Needed: 60 a year of a cover for the gearmotor on a robot's wrist, which must also hold the end of the arm's energy chain. Measure x forward and z up from the wrist's axis.

- The motor is 36 mm thick and 105 mm long. It lies along x at z = 50, with its front face at x = -70.
- It hangs on a flange 44 mm wide and 33.4 mm high, from x = -70 to -62, with an M3 thread in the middle of each side. Above z = 30 the gearbox begins at x = -62, and its top is at z = 70. Its lid has a 4 mm fillet in the corner at x = -62, z = 30.
- The motor's M12 socket faces the outboard side at x = -164. Its plug is 16 mm thick. The plug's nut is turned by hand, and ends 22.5 mm out from the motor's axis.
- When the arm draws in, the boom's tube slides beneath, with its top at z = 29.4.
- The chain ends on top at x = -170, with two screws 35 mm apart. Its cable must be tied down just ahead of them.
- Rain, hosing and knocks, with the boom anywhere from level to 10 degrees past upright. The motor is sealed to IP65, which covers jets but not standing water.

Sixty a year don't justify a mould, and the inside is part round and part square. Printing PA12 from powder makes it in one piece, without supports.

The hood slides over the motor from behind, and one M3 screw a side fixes it to the flange. Its underside lies at z = 30.2, so the boom's tube passes 0.8 mm below. Its top is level with the gearbox at 70.

The front is hollowed as a rectangle to pass the flange. The rear is bored round, 36.6 mm, which leaves solid corners. The holes for the chain's two tapping screws go 9 mm deep into these corners, where a thin wall would hold only a few threads.

The outboard side is cut away round the motor's socket, from x = -145 to the rear face, and from the underside up to z = 59, in to the motor's axis. A small printed bridge on top takes the cable tie, 16 mm ahead of the chain's screws. The rear wall is 2 mm thick.

A plain 16.6 mm hole for the plug wouldn't do: its nut ends 1.5 mm inside the hood's face, and with 0.3 mm round it couldn't be turned. Nor would such a hole drain the hood: with the boom upright, water would stand 4.7 mm deep on the closed rear wall, and the motor ends 2 mm from that wall. The cut bares the nut from below and behind, where finger and thumb reach it once the arm is run out, lets the water out, and leaves 2 mm under the chain's screw hole. With the boom 10 degrees past upright, 1.6 mm of water stays on the rear wall above the cut, but doesn't reach the motor.

The part in CadQuery (millimetres):

```python
"""Motor hood."""

import cadquery as cq

BOTH = (-1, 1)
CLEAR = {3: 3.4, 4: 4.5, 5: 5.5, 6: 6.6, 8: 9}  # ISO 273 medium
HOOD_WALL = 2
ENCODER_L = 22
PLUG_AHEAD, PLUG_ABOVE = 19, 9  # the plug's room, from its socket's axis
CHAIN_EAR = 17.5
CHAIN_END = -176
WRIST_CENTRES, WRIST_TOP = 50, 70
BOX_STEP = -62
BOX_SHELF = 30
FLANGE_T = 8
FLANGE_HALF = 22
FLANGE_BACK = BOX_STEP - FLANGE_T
LONG_MOTOR_L = 105
HOOD_BACK = -179
WRIST_SOCKET_X = FLANGE_BACK - LONG_MOTOR_L + ENCODER_L / 2


def tie_bridge(x, z):
    """A bridge for a cable tie, on a face that looks up."""
    return (
        cq.Workplane("XZ", origin=(x, 0, z))
        .polyline([(-7, 0), (-3, 0), (-3, 1.6), (3, 1.6), (3, 0), (7, 0), (5, 3.2), (-5, 3.2)])
        .close()
        .extrude(4, both=True)
    )


outboard = -1

half, low, worm, top = FLANGE_HALF + HOOD_WALL, BOX_SHELF + 0.2, WRIST_CENTRES, WRIST_TOP

hood = (
    cq.Workplane("XY", origin=(HOOD_BACK, -half, low))
    .box(BOX_STEP - HOOD_BACK, 2 * half, top - low, centered=False)
    .edges("|Y and <X and <Z").fillet(2)
    .edges("|Y and >X and <Z").fillet(4.2)
    .edges("|Y and <X and >Z").fillet(1)
)

flange_room = (
    cq.Workplane("YZ", origin=(FLANGE_BACK - 70, 0, worm))
    .rect(2 * (FLANGE_HALF + 0.25), 2 * 17)
    .extrude(BOX_STEP - FLANGE_BACK + 70)
)
motor_bore = (
    cq.Workplane("YZ", origin=(BOX_STEP, 0, worm))
    .circle(36.6 / 2)
    .extrude(-(BOX_STEP - HOOD_BACK - HOOD_WALL))
)
flange_screws = (
    cq.Workplane("XZ", origin=(BOX_STEP - FLANGE_T / 2, 0, worm))
    .circle(CLEAR[3] / 2)
    .extrude(half, both=True)
)
# bares the plug's nut and drains the rear
plug_room = cq.Workplane("XY", origin=(HOOD_BACK - 1, min(0, outboard * half), low - 1)).box(
    WRIST_SOCKET_X + PLUG_AHEAD - HOOD_BACK + 1,
    half,
    worm + PLUG_ABOVE - low + 1,
    centered=False,
)
chain_screws = (
    cq.Workplane("XY", origin=(0, 0, top))
    .pushPoints([(CHAIN_END + 6, s * CHAIN_EAR) for s in BOTH])
    .circle(2.3 / 2)
    .extrude(-9)
)

result = (
    hood.cut(flange_room)
    .cut(motor_bore)
    .cut(flange_screws)
    .cut(plug_room)
    .cut(chain_screws)
    .union(tie_bridge(CHAIN_END + 22, top))
)
```
